Background: a small gearmotor in a kitchen machine moves a cutter through a rod, and a proximity sensor must know when the motor is home. A second shaft in the same machine needs only the home mark. One part does both jobs.

Requirements, measured from the shaft's axis:

- Shaft 10 mm with a 3 mm key to DIN 6885. The last 8 mm of its length are free for the part, and the key ends 2 mm before the shaft does.
- Rod pivot at 12 mm: a 4 mm shoulder screw with an M3 thread 7 mm long
- Torque up to 1.3 N·m
- Sensor face at 19 mm, looking at the axis, with a range of 2 mm on metal. It must switch once a turn.
- The part mustn't creep along the shaft.
- Dry side of the wall, but humid
- 2,000 a year

Drive and home mark fit into one outline if the pivot's end is also what the sensor sees. The tip is rounded at 6 mm round the pivot, so it reaches 18 mm and passes the sensor at 1 mm. The rest of the hub has a radius of 11 mm and stays 8 mm away, out of range.

It is cut by laser from 8 mm stainless plate, which uses all the free shaft. The bore is reamed to 10 mm and the keyway broached. At 1.3 N·m the key takes 1.3 / 0.005 = 260 N.

An M4 set screw presses on the key from the side and stops the part from creeping. The hub leaves 4.6 mm of thread above the keyway.

The M3 thread for the pivot runs through the plate, with 5.5 mm of steel between it and the bore.

The model, in CadQuery:

```python
"""Crank."""

import math
import cadquery as cq


def polar(centre, radius, angle):
    return (centre[0] + radius * math.cos(math.radians(angle)), centre[1] + radius * math.sin(math.radians(angle)))


def bearing_to(a, b):
    return math.degrees(math.atan2(b[1] - a[1], b[0] - a[0]))


KEY = 3
KEYWAY_TOP = 6.4
CRANK = 12
ARM_T = 8


def link(a, da, b, db):
    """Two circles and their common tangents."""
    way, spread = bearing_to(a, b), math.degrees(math.acos((da - db) / 2 / math.dist(a, b)))
    p, q = [polar(a, da / 2, way + t) for t in (spread, 180, -spread)], [polar(b, db / 2, way + t) for t in (-spread, 0, spread)]
    return cq.Workplane("XY").moveTo(*p[0]).threePointArc(p[1], p[2]).lineTo(*q[0]).threePointArc(q[1], q[2]).close()


def keyed_hub(body, length, screw_at):
    """A keyway on +x, and an M4 set screw over the key that keeps the hub from sliding."""
    keyway = cq.Workplane("XY").box(KEYWAY_TOP, KEY, length, centered=(False, True, False))
    screw = cq.Workplane("YZ").center(0, screw_at).circle(4 / 2).extrude(12)
    return body.cut(keyway).cut(screw)


def lever_arm(pin, tip):
    return (
        cq.Workplane("XY")
        .circle(22 / 2)
        .extrude(ARM_T)
        .union(link((0, 0), 15, pin, tip).extrude(ARM_T))
        .cut(cq.Workplane("XY").center(*pin).circle(3 / 2).extrude(ARM_T))
        .cut(cq.Workplane("XY").circle(10 / 2).extrude(ARM_T))
        .faces("<Z")
        .edges("%CIRCLE")
        .edges(cq.selectors.RadiusNthSelector(1))
        .chamfer(0.4)
    )


arm = lever_arm((0, -CRANK), 12)
result = keyed_hub(arm, ARM_T, ARM_T / 2)
```
